This is the floor of a six-rotor drone frame: six arms lie on it, clamped from above by M3 screws that must tighten without a tool below. From midway between the middle motors (x across, y aft), the screw pairs centre on (±34.8, −94.4), (±48.5, −40) and (±33.5, 17.6), 8, 10 and 12 mm apart, square to arms at −25.5°, 22.5° and 69° from x; M3 posts stand at (±13, −126) and (±29.5, −45), a 1 mm upright plate at y = −122 has 6 mm tabs, 0.9 mm long, at x = ±11, and tools must pass up to screws at (±15, 15) and board spacers at (±15.25, 1.25) and (±15.25, −29.25). A 28 g landing puts 82.5 N on each leg, while the front posts carry a 100 g camera at y = −145 and part of the battery; 3,000 light plates are needed a year for outdoor use.

The arms need wide support at their roots, and the front posts need a nose that no arm or clamp backs up. I laser-cut the plate from 7075-T6 and anodise it.

- **Thickness, 1.2 mm:** I estimate a 410 MPa peak at the nose in the landing, to be tested. At 1 mm it would be 410 × 1.2² = 590 MPa, above the 500 MPa yield.
- **Nose root:** a 3 mm radius where the nose leaves the front lobes eases that peak.
- **Lobes:** they reach about 5 mm beyond each screw pair.
- **Nut seats:** twelve 4.2 mm holes, reamed for clinch nuts, let the screws tighten from above.
- **Tab slots:** dog-bone ends clear the tabs' corners. The 0.9 mm tabs stay inside the sheet.
- **Access:** 9 mm holes lie under the board spacers, and 3.2 mm holes pass a key to the two screws above.

A window under the boards and rows of slots take out weight.

CAD program (build123d, mm):

```python
"""Bottom plate."""

from collections import namedtuple
from build123d import *

WHEELBASE = 290
PLATE_T = 1
BOTTOM_T = 1.2
TIP_R = 0.8  # least outside corner
NOOK_R = 1.5  # least inside corner of an outline
SCREW_HOLE = 3.2
NUT_SHANK_D = 4.2
Arm = namedtuple("Arm", "motor angle reach tail screw_pitch outer_slot row_start row_pitch row_count channel_end")
FRONT_ARM = Arm((102, -126.5), -25.5, 74.5, 11, 8, 18.5, 43, 19, 2, 54)
MIDDLE_ARM = Arm((WHEELBASE / 2, 0), 22.5, 104.5, 15, 10, 18.5, 40.5, 17, 4, 84)
REAR_ARM = Arm((69, 110), 69, 99, 12, 12, 21, 41.5, 18.5, 3, 72)
ARMS = (FRONT_ARM, MIDDLE_ARM, REAR_ARM)
FRONT_POST, SIDE_POST, REAR_POST = (13, -126), (29.5, -45), (15, 15)
LOBES = [
    (35, -104.6, TIP_R), (43.8, -87.2, TIP_R), (35.5, -75.5, NOOK_R),
    (42.8, -52.7, NOOK_R), (56.6, -46.9, TIP_R), (49.7, -29.3, TIP_R), (37.8, -26, 9),
    (44.3, 18.7, TIP_R), (26.3, 26, TIP_R), (18, 18, NOOK_R), (0, 20.5, 30),
]
RIB_X, RIB_Y, RIB_PITCH, RIB_COUNT = 10, -109, 9.3, 4
RIBS = [(RIB_X, RIB_Y + k * RIB_PITCH, 10, 3.4, 45, 1.2) for k in range(RIB_COUNT)]
WIDE_RIBS = [(8.6, y, 11.5, 5.5, 32, 1.8) for y in (-70, -57)]
STRAP_X, STRAP_W = 19.8, 2.2
SPINE_SLOT = (0, -94.3, 17.5, 2, 90)
OVAL = (9, -32.2, 21.5, 7.2, 90)
SHARED_CUTS = [*RIBS, *WIDE_RIBS, SPINE_SLOT, OVAL, (STRAP_X, -88, 25, STRAP_W, 90)]
BOARD_Y, BOARD_PATTERN = -14, 30.5  # standard flight controller and power board: M3 on a 30.5 mm square
BOARD_CORNERS = {way: (BOARD_PATTERN / 2, BOARD_Y + way * BOARD_PATTERN / 2) for way in (-1, 1)}
CAMERA_Y = -122
TAB_X = 11
TAB_W = 6
TAB_PLAY = 0.15
DOG_BONE_L, DOG_BONE_W = 2.4, 1.2  # clears a tab's corners at each end of its slot
NOSE_ROOT_R = 3
NOSE = [(0, -138, 20), (16.5, -131.5, 12), (25, -101, NOSE_ROOT_R)]
TAIL_RIB_W, TAIL_RIB_ANGLE = 3, -33
TAIL_RIBS = [  # their ends lie under the clamp plate
    (x, y, length, TAIL_RIB_W, TAIL_RIB_ANGLE)
    for x, y, length in ((19, -20, 13.5), (19, -12.3, 13.5), (21.5, -6.5, 7.5), (24, -0.8, 5.5), (23, 6.3, 5.5))
]
BOTTOM_STRAP = (24, -61, 14, STRAP_W, 90)
BOTTOM_WIRE_HOLES = [(0, 11.5, 7), (21, -36.5, 5)]
BOTTOM_WINDOW = (0, -8, 22, 16, 90, 4)  # lightens the plate under the boards
BOARD_ACCESS = 9  # under each corner of the board stack, for a spacer's screw or nut and its driver


def both(*points):
    """Each point and its mirror image; a point on the centre line counts once."""
    return [(side * x, y) for x, y in points for side in ((1, -1) if x else (1,))]


def arm_place(arm, side, z=0):
    x, y = arm.motor
    return Location((side * x, y, z), (0, 0, arm.angle if side > 0 else 180 - arm.angle))


def on_arm(arm, inward, across=0):
    """Where a point of the +x arm lies in the frame."""
    point = (arm_place(arm, 1) * Pos(-inward, across)).position
    return point.X, point.Y


ROOT_PAIRS = [[on_arm(arm, arm.reach, way * arm.screw_pitch / 2) for way in (-1, 1)] for arm in ARMS]
ROOT_SCREWS = [(side * x, y) for pair in ROOT_PAIRS for side in (1, -1) for x, y in pair]
LONG_POSTS = both(FRONT_POST, SIDE_POST)
SHORT_POSTS = both(REAR_POST)


def rounded_polygon(corners):
    with BuildSketch(mode=Mode.PRIVATE) as shape:
        Polygon(*[(x, y) for x, y, _ in corners], align=None)
        for x, y, radius in corners:
            if radius:
                fillet(shape.vertices().sort_by_distance((x, y, 0))[0], radius)
    return shape.sketch


def symmetric(half):
    """A whole outline from its +x half, which starts and ends on the centre line."""
    corners = half + [(-x, y, radius) for x, y, radius in reversed(half[1:-1])]
    return rounded_polygon([(x, y, radius) for x, y, radius in corners if x or radius])


def cut_outs(slots=(), holes=(), windows=()):
    """Slots, round holes and windows of the +x half, with their mirror images."""
    with BuildSketch(mode=Mode.PRIVATE) as cuts:
        for x, y, length, width, angle, *corner in slots:
            with Locations((x, y)):
                if corner:
                    RectangleRounded(length, width, corner[0], rotation=angle)
                else:
                    SlotOverall(length, width, rotation=angle)
        for x, y, diameter in holes:
            with Locations((x, y)):
                Circle(diameter / 2)
        for window in windows:
            add(rounded_polygon(window))
        mirror(about=Plane.YZ)
    return cuts.sketch


def tab_slots():
    """Two dog-bone slots for the camera plate's tabs."""
    length = TAB_W + TAB_PLAY
    with BuildSketch(mode=Mode.PRIVATE) as slots:
        with Locations(both((TAB_X, CAMERA_Y))):
            Rectangle(length - DOG_BONE_W, PLATE_T + TAB_PLAY)
            with GridLocations(length - DOG_BONE_W, 0, 2, 1):
                SlotOverall(DOG_BONE_L, DOG_BONE_W, rotation=90)
    return slots.sketch


access = [(x, y, BOARD_ACCESS) for x, y in BOARD_CORNERS.values()]
with BuildPart() as part:
    extrude(symmetric(NOSE + LOBES), amount=BOTTOM_T)
    cuts = cut_outs([*SHARED_CUTS, *TAIL_RIBS, BOTTOM_STRAP, BOTTOM_WINDOW], BOTTOM_WIRE_HOLES + access)
    extrude(cuts, amount=BOTTOM_T, dir=(0, 0, 1), mode=Mode.SUBTRACT)
    extrude(tab_slots(), amount=BOTTOM_T, mode=Mode.SUBTRACT)
    with Locations(ROOT_SCREWS):
        Hole(NUT_SHANK_D / 2)
    with Locations(LONG_POSTS):
        Hole(SCREW_HOLE / 2)
    with Locations(SHORT_POSTS):  # lets a key reach the screws under the clamp plate
        Hole(SCREW_HOLE / 2)

result = part.part
```
